- Top of a pallet fork's tip. It leads the fork into the pallet and covers a sensor.
- Datum: the joint with the fork's end, y toward the tip.
- Fork: 5 mm structural steel, 180 wide. An opening 96 wide in its top runs up to the joint.
- Load roller below: 80 diameter, 70 wide, axis 8 mm behind the joint and 43 mm under the top's lower face when the fork is down. Steps and debris may lift it 15 mm.
- Two ribs underneath, outer faces at x ±72, run to y = 45. A 5 mm guard follows the plate's edge underneath, outside the ribs.
- Pallet opening: 250 wide. The pallet ends 180 past the joint, and the tip must stay inside it.
- Up to 1.9 t moves behind it at 0.3 m/s when it touches a pallet.
- 400 a year.

The plate carries on the fork's top, so it is the same 5 mm S355, laser-cut and welded.

It is 130 mm long, so it ends 50 mm inside the pallet. From about 25 mm on, the sides taper by 27° into a nose of 60 mm radius. About 97 mm out, the tip is only 107 mm wide, so it finds a 250 mm opening with 71 mm to spare each side, where the full fork has 35. A round nose also pushes a misplaced pallet aside and doesn't dig in.

The taper can't start much earlier. At y = 45 the half width is 80 mm, and inside the guard about 74 remain for ribs that reach 72.

The roller needs a notch at the root. Lifted 15 mm, its axis is 28 mm below the plate, and it cuts that level √(40² - 28²) = 29 mm ahead of its axis, 21 mm past the joint. The notch is 25 deep and as wide as the fork's opening.

CAD program (build123d, mm):

```python
"""Tip plate."""

import math
from build123d import *

SUB = Mode.SUBTRACT


def both(x):
    return -x, x


FORK_W = 180
FORK_L = 1150
FORK_T = 5
FORK_TOP = 208
HEEL_Y = 515
TIP_L = 130
TIP_R = 60
TIP_STRAIGHT = 25
TIP_END = HEEL_Y + FORK_L
TIP_Y = TIP_END - TIP_L
LINK = 130
ARM_L = 170
ROLLER_D = 80
BOGIE_Y = 1400
BOGIE_HALF = 53
BOGIE_IN = 37
BOGIE_T = 8
BOGIE_OUT = BOGIE_IN + BOGIE_T


def reach(start, z, way, long=LINK):
    """The other end of a link that starts there and ends at height z."""
    return start[0] + way * math.sqrt(long**2 - (z - start[1]) ** 2), z


BOGIE_AT = (BOGIE_Y, ROLLER_D / 2)
ARM_PIVOT = reach(BOGIE_AT, FORK_TOP - 27, -1, ARM_L)
WINDOW = (*both(BOGIE_OUT + 3), *(ARM_PIVOT[0] + ARM_L + y for y in both(BOGIE_HALF + 32)))  # over the bogie of a lowered fork


def outline(*corners):
    """A face through corners (x, y), or (x, y, radius) where they are rounded."""
    points, runs = [Vector(*c[:2]) for c in corners], []
    for k, (p, c) in enumerate(zip(points, corners)):
        if len(c) < 3 or not c[2]:
            runs.append((p, None, p))
            continue
        u, v = (points[k - 1] - p).normalized(), (points[(k + 1) % len(points)] - p).normalized()
        half = math.acos(u.dot(v)) / 2
        runs.append((p + u * (c[2] / math.tan(half)), p + (u + v).normalized() * (c[2] / math.sin(half) - c[2]), p + v * (c[2] / math.tan(half))))
    edges = []
    for (a, mid, b), after in zip(runs, runs[1:] + runs[:1]):
        if mid is not None:
            edges.append(Edge.make_three_point_arc(a, mid, b))
        if (after[0] - b).length > 1e-6:
            edges.append(Edge.make_line(b, after[0]))
    face = Face(Wire(edges))
    return face if face.normal_at().Z > 0 else -face


def oblong(x0, x1, y0, y1, r=0):
    return outline((x0, y0, r), (x1, y0, r), (x1, y1, r), (x0, y1, r))


def tip_corners():
    """Plan of a fork's tip, from its root at y = 0."""
    half, centre = FORK_W / 2, TIP_L - TIP_R
    taper = math.atan2(half, centre - TIP_STRAIGHT) - math.asin(TIP_R / math.hypot(half, centre - TIP_STRAIGHT))
    return (half, 0), (half, TIP_STRAIGHT), (0, centre + TIP_R / math.sin(taper)), (-half, TIP_STRAIGHT), (-half, 0)


right, *rounded, left = tip_corners()
with BuildPart() as tip:
    with BuildSketch():
        add(outline(right, *[(*corner, TIP_R) for corner in rounded], left))
        add(Pos(0, -TIP_Y) * oblong(*WINDOW, 10), mode=SUB)
    extrude(amount=FORK_T)

result = tip.part
```
